Each end of a magnet rotor running at 3,500 rpm needs an end piece that backs the laminated core and its magnets and offers metal to remove when the rotor is balanced, without shorting the magnets' field. About the shaft's axis it meets a ground seat of 38.06 mm; at one end a 4 mm wide key stands up to radius 20.5 and runs right through it. The magnets lie between radius 35.5 and 39.35, and the stator's bore is 81 mm. The keyed end has 8 mm of length; at the other the ring fills the 6 mm between the core and a 44 mm shoulder on the shaft. When the rotor is balanced, the brake's hub, 60 mm across its teeth, is already on the shaft behind the keyed end. One piece should serve both ends, so 6,000 a year.

Ordinary steel here would lead the magnets' field round their ends, so the ring is stainless 303, which is practically non-magnetic and cuts freely. It is turned from tube, with the bore and the face that meets the stack made in one chucking, so that it sits square on the core.

The outside is 77 mm: it covers most of the magnets' ends and stays 2 mm clear of the stator. The 38 mm bore is 0.06 tight on the shaft, so the ring needs no fastener.

Its 6 mm of thickness is the balancing stock. One 6 mm hole drilled 4 deep at radius 34 removes 0.9 g, or about 31 g·mm; there the drill passes the brake hub's teeth by 1 mm and leaves 1.5 mm to the rim. The broached keyway is 4.1 mm wide and clears the key's top by 0.2; at the keyless end it stays empty, which is cheaper than a second part.

The model, in build123d:

```python
"""Balance ring."""

from build123d import *

SHEET, SHEETS, STACK_Z = 0.35, 312, 19
RING_D = 77
RING_T = 6
CORE_SEAT = 38
HUB_KEY, CORE_KEY, RESOLVER_KEY = (8, 7, 18, 4), (4, 4, 28, 2.5), (3, 3, 8, 1.8)  # DIN 6885: width, height, length, depth in the shaft
HUB_BORE = 30
HUB_Z = 148
HUB_L = 20
RESOLVER_BORE = 12.7
RESOLVER_Z = 199
RESOLVER_L = 16
STACK_L = SHEET * SHEETS
STACK_END = STACK_Z + STACK_L
KEYWAYS = {key: (d / 2 - key[3], z) for key, d, z in ((HUB_KEY, HUB_BORE, HUB_Z + HUB_L / 2), (CORE_KEY, CORE_SEAT, STACK_END), (RESOLVER_KEY, RESOLVER_BORE, RESOLVER_Z + RESOLVER_L / 2 - 0.5))}


def outline(points, plane=Plane.XY):
    """A sketch through the points; a third number rounds that corner."""
    with BuildSketch() as sketch:
        with BuildLine():
            Polyline([p[:2] for p in points], close=True)
        make_face()
        for x, y, radius in (p for p in points if len(p) > 2):
            fillet(sketch.vertices().sort_by_distance((x, y, 0))[0], radius)
    face = sketch.faces()[0]
    return plane * (face if face.normal_at().Z > 0 else -face)


def section(points):
    """Half of a round piece, as (radius, z)."""
    return outline(points, Plane.XZ)


def ring(bore, d, z0, z1, inner=0.0, outer=0.0):
    """The section of a ring with chamfered edges."""
    r0, r1 = bore / 2, d / 2
    inside = [(r0 + inner, z1), (r0, z1 - inner), (r0, z0 + inner), (r0 + inner, z0)] if inner else [(r0, z1), (r0, z0)]
    outside = [(r1 - outer, z0), (r1, z0 + outer), (r1, z1 - outer), (r1 - outer, z1)] if outer else [(r1, z0), (r1, z1)]
    return section(inside + outside)


def key_slot(key):
    """The groove in a hub, with play round a key that only clocks it."""
    top = KEYWAYS[key][0] + key[1] + 0.2
    return [(top - key[1], -key[0] / 2 - 0.05), (top, -key[0] / 2 - 0.05), (top, key[0] / 2 + 0.05), (top - key[1], key[0] / 2 + 0.05)]


with BuildPart() as plate:
    revolve(ring(CORE_SEAT, RING_D, 0, RING_T, inner=0.5, outer=0.5), Axis.Z)
    extrude(outline(key_slot(CORE_KEY)), RING_T, mode=Mode.SUBTRACT)

result = plate.part
```
